A small pinion spins on a fixed pin between two stages of a servo's gear train. A separate wheel drives it, and it drives the next wheel. Heights start at the top of the post that holds the pin.

- Pin: hardened, Ø1.5. Post face at 0; a brass bush faces down at 4.9.
- Driving wheel: steel, with a crown from 0.3 to 1.9 that must turn with this part and is fitted from below. 0.13 N·m at stall.
- Driven wheel: 48 teeth, module 0.3, 20°, shift -0.35, hardened, face from 2.5 to 4.7, at 9.0 mm centres. Ratio 4, tooth force 67 N at stall.
- About 1,100 rpm at most, greased, both directions.
- Quantity needed: 30,000 a year.

With 48 teeth opposite and a ratio of 4, this pinion has 12 teeth, shifted by +0.35 for thicker roots. 67 N on a 2.2 mm face presses the flanks with an estimated 1,400 MPa, so the steel is 16MnCr5, case-hardened to 58 HRC after hobbing.

The same teeth also key the driving wheel. Over the lowest 1.8 mm their tips are turned down from 4.41 to 3.8 mm. This stub presses into a toothed hole in the crown, and the step left above it seats on the crown's top. No separate key or weld is needed.

The bore is reamed to 1.525 mm before hardening, since no grinding wheel enters it. It gives 0.025 mm of play on the pin and leaves nearly 0.8 mm of steel under the roots. A length of 4.7 mm between faces 4.9 mm apart gives 0.2 mm of end play.

The part in CadQuery (millimetres):

```python
"""Second pinion.

z = 0 is its lower end, 0.1 above the top of the post when the end play is shared equally.
z0, z1 and BELL_TOP are heights above the servo's base, where the top of the post is at 30.5.
"""

import math
import cadquery as cq

LEAD_IN = 0.3  # chamfer at each end of the bore
SHIFT, PRESSURE_ANGLE = 0.35, 20
CLOSE_BACKLASH = 0.015
PINION_2 = (0.3, 12, SHIFT, CLOSE_BACKLASH, 30.6, 35.3)  # module, teeth, shift, backlash, z0, z1
BELL_TOP = 32.4
EDGE = 0.15
STUB_D = 3.8  # the turned-down teeth that key a wheel
FAR_PIN_D = 1.5
PIN_PLAY = 0.025  # the pinions are reamed before hardening, since no grinding wheel enters them

module, teeth, shift, backlash, z0, z1 = PINION_2
length = z1 - z0
stub_length = BELL_TOP - z0
bore = FAR_PIN_D + PIN_PLAY
tip_d = module * (teeth + 2 + 2 * shift)


def gear_outline(tip):
    """Involute teeth with round roots; the first tooth points along +x."""
    alpha = math.radians(PRESSURE_ANGLE)
    base = module * teeth / 2 * math.cos(alpha)
    root = module * (teeth / 2 - 1.25 + shift)
    foot, top = root + 0.15 * module, tip / 2
    middle = (base + top) / 2
    pitch = 2 * math.pi / teeth

    def half(r):
        roll = math.acos(min(base / r, 1))
        thickness = math.pi / 2 + 2 * shift * math.tan(alpha) - backlash / module
        return thickness / teeth + math.tan(alpha) - alpha - math.tan(roll) + roll

    def point(r, turn):
        return r * math.cos(turn), r * math.sin(turn)

    outline = cq.Workplane("XY").moveTo(*point(foot, -half(foot)))
    for k in range(teeth):
        turn = k * pitch
        outline = (
            outline
            .lineTo(*point(base, turn - half(base)))
            .threePointArc(point(middle, turn - half(middle)), point(top, turn - half(top)))
            .threePointArc(point(top, turn), point(top, turn + half(top)))
            .threePointArc(point(middle, turn + half(middle)), point(base, turn + half(base)))
            .lineTo(*point(foot, turn + half(foot)))
            .threePointArc(point(root, turn + pitch / 2), point(foot, turn + pitch - half(foot)))
        )
    return outline.close()


pinion_section = [
    (STUB_D / 2 - EDGE, 0),
    (STUB_D / 2, EDGE),
    (STUB_D / 2, stub_length),
    (tip_d / 2, stub_length),
    (tip_d / 2, length - EDGE),
    (tip_d / 2 - EDGE, length),
    # a bore with a lead-in at each end, from the top down
    (bore / 2 + LEAD_IN, length),
    (bore / 2, length - LEAD_IN),
    (bore / 2, LEAD_IN),
    (bore / 2 + LEAD_IN, 0),
]

result = (
    cq.Workplane("XZ")
    .polyline(pinion_section)
    .close()
    .revolve(360, (0, 0, 0), (0, 1, 0))
    .intersect(gear_outline(tip_d + 0.02).extrude(length))
)
```
